As a breaker's clamp frame moves forward, a gap opens behind it where a cable could be pushed in and never be clamped. This part travels with the frame and shuts the gap. Datum: the frame's rear face with the clamp fully open.

- Frame: 11.6 mm wide, 9 mm high, 18.15 mm from rear to front (16.1 mm at one edge). Outer corner radii are 4.5 mm at the rear and 3 mm at the front. It moves 6.9 mm forward.
- The part is fitted from behind and must stay on.
- Cable mouth: above the frame, 8.2 mm wide, from 1.7 to 9.7 mm in front of the datum.
- Pocket side walls: 14 mm apart.
- Behind the frame the pocket's wall stands 0.2 mm from the datum. Only a slot runs deeper, from 0.2 mm above the frame's top to 1.2 mm below it, and 4.8 mm deep.
- It touches live metal and must resist flame.
- 6,000,000 a year.

With the clamp closed, the frame's rear face stands 6.9 − 1.7 = 5.2 mm in front of the mouth's rear edge. A flat skirt behind the frame covers that opening. The free slot allows 4.8 mm, so the skirt is 4.6 mm long and leaves only 0.6 mm open. It is 1 mm thick, to slide in the 1.4 mm slot, and 12.7 mm wide, well over the mouth.

Two side arms, 1 mm thick, run forward along the frame and hook round its front corners by 0.6 mm. Snapping on bends them by about 1.5 × 1 × 0.6/15² = 0.4 %, which is easy for PA6, even glass-filled. But the arms join the skirt only over its 1 mm thickness, and unfilled PA6 stretches further before it cracks there. That is why I leave out glass fibre but keep a flame-retardant grade.

Over the arms the guard measures 13.7 mm. The pocket walls are then 0.15 mm away on each side, so the hooks cannot spring open in use. It is injection moulded, parted at the skirt's outer face.

The part in CadQuery (millimetres):

```python
"""Cable guard. Clips over the frame from behind. Its skirt shuts the mouth behind the frame as that moves forward.

x runs rearward from 2 mm in front of the datum, z upward from the middle of the frame's height.
"""

import math

import cadquery as cq

DRAFT = 0.6
FRAME_T = 2
FRAME_W = 9
FRAME_IN = 7.6
FRAME_L = 12.1
FRAME_RADII = (1, 2.5, 2.5, 1)
GUARD_T = 1
SKIRT_L = 4.6

gap, hook = 0.05, 0.6
back, front, side = FRAME_T + gap, -FRAME_L - 2 * (FRAME_T + gap), FRAME_IN / 2 + FRAME_T + gap
small, large = (r + back for r in FRAME_RADII[:2])


def frame(z, grow=0):
    """The frame's outline at a height, grown outward."""
    x_back, x_upper, x_lower = back + grow, front + back - grow, front - grow
    y, r, R = side + grow, small + grow, large + grow
    return (
        cq.Workplane("XY", origin=(0, 0, z))
        .moveTo(x_back, R - y)
        .lineTo(x_back, y - R)
        .tangentArcPoint((x_back - R, y), relative=False)
        .lineTo(x_upper + r, y)
        .tangentArcPoint((x_upper, y - r), relative=False)
        .lineTo(x_upper, 0)
        .lineTo(x_lower, 0)
        .lineTo(x_lower, r - y)
        .tangentArcPoint((x_lower + r, -y), relative=False)
        .lineTo(x_back - R, -y)
        .tangentArcPoint((x_back, R - y), relative=False)
        .close()
    )


# The rails narrow toward the bottom, so the opening for the frame widens
spread = FRAME_W * math.tan(math.radians(DRAFT))
opening = cq.Solid.makeLoft([frame(FRAME_W / 2).val(), frame(-FRAME_W / 2, spread).val()], True)
rails = (
    cq.Workplane("XY", origin=(0, 0, FRAME_W / 2))
    .pushPoints([((front + back) / 2, s * (side + (GUARD_T - hook) / 2)) for s in (1, -1)])
    .rect(back - front, GUARD_T + hook)
    .extrude(-FRAME_W, taper=DRAFT)
    .cut(cq.Workplane(obj=opening))
)

skirt = (
    cq.Workplane("XY", origin=(0, 0, FRAME_W / 2 - GUARD_T))
    .center(FRAME_T + SKIRT_L - (SKIRT_L + 3.5) / 2, 0)
    .rect(SKIRT_L + 3.5, 2 * side + GUARD_T)
    .extrude(GUARD_T)
    .edges("|Z")
    .fillet(0.3)
    .cut(frame(FRAME_W / 2 - GUARD_T, gap).extrude(GUARD_T))
)

result = rails.union(skirt)
```
